This is the outer side plate of the right-hand rubber-track unit on a remote-controlled carrier. Positions are (rearward, up) in mm from the sprocket axis.

- Five cross spacers have 20 mm spigots and 28.6 mm shoulders: (−230, −103), (−135, −199), (35, −199), (285, −199), (335, −99).
- Two press-in nuts with 20 mm shanks: (−75, −149), (705, −119). One M10 bolt: (615, −183).
- The hub guard has a 104 mm spigot, a 142 mm flange and three M6 screws on a 126 mm circle, one at the top. It seats on the plate's outer face, which must lie 18 mm further inboard there than at the spacers.
- With the guard off, a key must reach six M12 socket screws on a 132 mm circle, the first level with the axis.
- Two 31.5 mm roller axles, at (145, −190) and (420, −190), are already in place when the plate goes on.
- Up to 2.1 kN at one spacer; mud and stones.
- 150 a year.

The spacers and the guard want two levels 18 mm apart. I get both from one 4.76 mm S355 plate, laser-cut and joggled by two opposite 30° bends. The slope starts 80 mm below the axis, just above the highest spacer shoulder at −85.

The guard's flange reaches down to −71 and would foul the slope, so a 114 × 31 mm window is cut there. It also uncovers the two lower M12 screws; the other four get 13.5 mm key holes. The plate is thin for M6 threads, so the guard's three holes are 8.7 mm, for press nuts.

Two 50 mm notches, open below, clear the axles as the plate slides on from outside. The spacer holes are 20.3 mm for easy assembly, while the two nut seats are reamed to 20 mm after bending. The spacer holes at (335, −99) and (−230, −103) end only 7 and 11 mm from the first bend, which would pull them out of round; the usual least is two thicknesses and the bend radius, 2 × 4.76 + 8 = 17.5 mm. So these two are laser-cut at 18 mm and bored to 20.3 mm after bending. At 2.1 kN a spigot presses on its hole with 2,100 / (20 × 4.76) = 22 N/mm². Zinc plating covers the cut edges.

The part in FreeCAD (millimetres):

```python
"""Right outer cheek plate. x runs rearward and y up from the ground, with the sprocket axis at (0, 325); z runs outward from the inner face at the spacers."""

import math
import FreeCAD as App
import Part
from FreeCAD import Vector

CLEAR = {3: 3.4, 4: 4.5, 5: 5.5, 6: 6.6, 8: 9, 10: 11, 12: 13.5}


def circle_of(radius, count, start=0, centre=(0, 0)):
    turns = [math.radians(start + 360 * k / count) for k in range(count)]
    return [(centre[0] + radius * math.cos(a), centre[1] + radius * math.sin(a)) for a in turns]


def grid(xs, ys):
    return [(x, y) for x in xs for y in ys]


def box_outline(u0, u1, v0, v1, radius):
    return [(u, v, radius) for u, v in ((u0, v0), (u1, v0), (u1, v1), (u0, v1))]


T5 = 4.76
CLINCH_HOLE = {5: 6.4, 6: 8.7}
AXLE_Z = 325
CARCASS = 16
LUG_H = 42
IDLER_R = 84
ROLLER_R = 78
RUN_Z = LUG_H + CARCASS
REAR_IDLER = (800, RUN_Z + IDLER_R)
ROLLERS = grid((145, 420), (RUN_Z + ROLLER_R - 1,))  # the machine's weight beds them 1 into the rubber
SET_IN, JOGGLE_Z, JOGGLE_ANGLE, JOGGLE_R, JOGGLE_WINDOW = 18, 245, 30, 8, (114, 31)
FRAME_BOLTS, STAY_BOLT, SLIDE_CLAMP = [(-230, 222), (-135, 126), (35, 126), (285, 126), (335, 226)], (-75, 176), (705, 206)
CHEEK = [(-280, 222, 10), (-160, 104, 20), (638, 104, 15), (638, 184, 8), (726, 184, 10), (726, 226, 10), (680, 234, 40), (195, 404, 40), (-100, 404, 40)]
NOTCH_H = 25
SPIGOT_D = 20
BLOCK_Y = 615
HUB_SPIGOT = 104
MOTOR_BOLT_R = 66
MOTOR_BOLTS = circle_of(MOTOR_BOLT_R, 6, 0, (0, AXLE_Z))
GUARD_FLANGE_D = 142
HUB_BOLT_R = 63


def outline(corners):
    """A face through (u, v, radius) corners."""
    arcs = []
    for k, (u, v, radius) in enumerate(corners):
        corner = Vector(u, v, 0)
        before = (Vector(*corners[k - 1][:2], 0) - corner).normalize()
        after = (Vector(*corners[(k + 1) % len(corners)][:2], 0) - corner).normalize()
        half = before.getAngle(after) / 2
        reach = radius / math.tan(half)
        middle = (before + after).normalize() * (radius / math.sin(half) - radius)
        arcs.append((corner + before * reach, corner + middle, corner + after * reach))
    edges = []
    for k, arc in enumerate(arcs):
        edges.append(Part.Arc(*arc).toShape())
        edges.append(Part.LineSegment(arc[2], arcs[(k + 1) % len(arcs)][0]).toShape())
    return Part.Face(Part.Wire(edges))


def pierce(points, d, reach=120):
    """Round tools right through, square to the plate."""
    return [Part.makeCylinder(d / 2, 2 * reach, Vector(x, y, -reach)) for x, y in points]


TENSION_BLOCK_AT = (BLOCK_Y, REAR_IDLER[1])
HUB_BOLTS = circle_of(HUB_BOLT_R, 3, 90, (0, AXLE_Z))


def front_x(y):
    """The outline's slanting front edge at height y."""
    (x0, y0, _), (x1, y1, _) = CHEEK[0], CHEEK[8]
    return x0 + (y - y0) * (x1 - x0) / (y1 - y0)


def rear_x(y):
    """The outline's slanting rear edge at height y."""
    (x0, y0, _), (x1, y1, _) = CHEEK[6], CHEEK[7]
    return x0 + (y - y0) * (x1 - x0) / (y1 - y0)


def bend(y, z, side, skin_r):
    """A bend about (y, z), above it (side 1) or below it (side -1). Its ends stand square to the inner skin, which has radius skin_r."""
    def at(x, r, angle):
        a = math.radians(angle)
        return Vector(x, y + side * r * math.sin(a), z + side * r * math.cos(a))

    small, large = JOGGLE_R, JOGGLE_R + T5
    p = [at(-400, small, a) for a in (0, JOGGLE_ANGLE / 2, JOGGLE_ANGLE)]
    q = [at(-400, large, a) for a in (0, JOGGLE_ANGLE / 2, JOGGLE_ANGLE)]
    section = Part.Wire([
        Part.Arc(*p).toShape(),
        Part.LineSegment(p[2], q[2]).toShape(),
        Part.Arc(q[2], q[1], q[0]).toShape(),
        Part.LineSegment(q[0], p[0]).toShape(),
    ])
    piece = Part.Face(section).extrude(Vector(1200, 0, 0))
    turns = [float(a) for a in range(-3, JOGGLE_ANGLE + 4, 3)]
    for edge_x, waste in ((front_x, -400), (rear_x, 400)):
        rails = []
        for r in (small - 1, large + 1):
            curve = Part.BSplineCurve()
            curve.interpolate(Points=[at(edge_x(at(0, skin_r, a).y), r, a) for a in turns], Parameters=turns)
            rails.append(curve.toShape())
        piece = piece.cut(Part.makeRuledSurface(rails[0], rails[1]).extrude(Vector(waste, 0, 0)))
    return piece


def make_right_outer_cheek_plate():
    """The slope is cut away for the wrap guard. With that off, a key reaches the motor bolts through the cheek and the sprocket's windows."""
    slope = math.radians(JOGGLE_ANGLE)
    knee = JOGGLE_Z + SET_IN / math.tan(slope)
    outer_r = JOGGLE_R + T5
    low_y = JOGGLE_Z - JOGGLE_R * math.tan(slope / 2)
    high_y = knee + outer_r * math.tan(slope / 2)
    normal = Vector(0, math.sin(slope), math.cos(slope))

    # flats below and above the joggle
    flat = outline(CHEEK).extrude(Vector(0, 0, T5))
    lower = flat.common(Part.makeBox(1200, low_y, 100, Vector(-400, 0, -50)))
    upper = flat.translated(Vector(0, 0, -SET_IN)).common(Part.makeBox(1200, 500 - high_y, 100, Vector(-400, high_y, -50)))

    # the joggle
    low_bend = bend(low_y, -JOGGLE_R, 1, JOGGLE_R)
    high_bend = bend(high_y, outer_r - SET_IN, -1, outer_r)
    a = Vector(0, low_y, -JOGGLE_R) + normal * JOGGLE_R
    b = Vector(0, high_y, outer_r - SET_IN) - normal * outer_r
    skin = Part.makePolygon([
        Vector(front_x(a.y), a.y, a.z),
        Vector(rear_x(a.y), a.y, a.z),
        Vector(rear_x(b.y), b.y, b.z),
        Vector(front_x(b.y), b.y, b.z),
        Vector(front_x(a.y), a.y, a.z),
    ])
    ramp = Part.Face(skin).extrude(normal * T5)
    cheek = lower.fuse(low_bend).fuse(ramp).fuse(high_bend).fuse(upper).removeSplitter()

    # relief for the wrap guard, its lower edge square to the slope
    width, height = JOGGLE_WINDOW
    sill = AXLE_Z - GUARD_FLANGE_D / 2 - 2.6
    foot = Vector(-width / 2, sill, -(sill - JOGGLE_Z) * math.tan(slope))
    relief = Part.makePolygon([
        foot - normal * 20,
        foot + normal * 20,
        Vector(-width / 2, sill + height, 20),
        Vector(-width / 2, sill + height, -40),
        foot - normal * 20,
    ])
    tools = [Part.Face(relief).extrude(Vector(width, 0, 0))]

    # roller notches
    for y, z in ROLLERS:
        notch = outline(box_outline(y - NOTCH_H, y + NOTCH_H, 40, z + NOTCH_H, NOTCH_H - 1))
        tools.append(notch.translated(Vector(0, 0, -60)).extrude(Vector(0, 0, 120)))

    holes = [
        (FRAME_BOLTS, SPIGOT_D + 0.3),
        ([(0, AXLE_Z)], HUB_SPIGOT + 0.3),
        ([TENSION_BLOCK_AT], CLEAR[10]),
        ([bolt for bolt in MOTOR_BOLTS if bolt[1] > AXLE_Z - 1], CLEAR[12]),
        (HUB_BOLTS, CLINCH_HOLE[6]),
        ([STAY_BOLT, SLIDE_CLAMP], SPIGOT_D),
    ]
    for points, d in holes:
        tools += pierce(points, d)
    for tool in tools:
        cheek = cheek.cut(tool)
    return cheek


result = make_right_outer_cheek_plate()
Part.show(result)
```
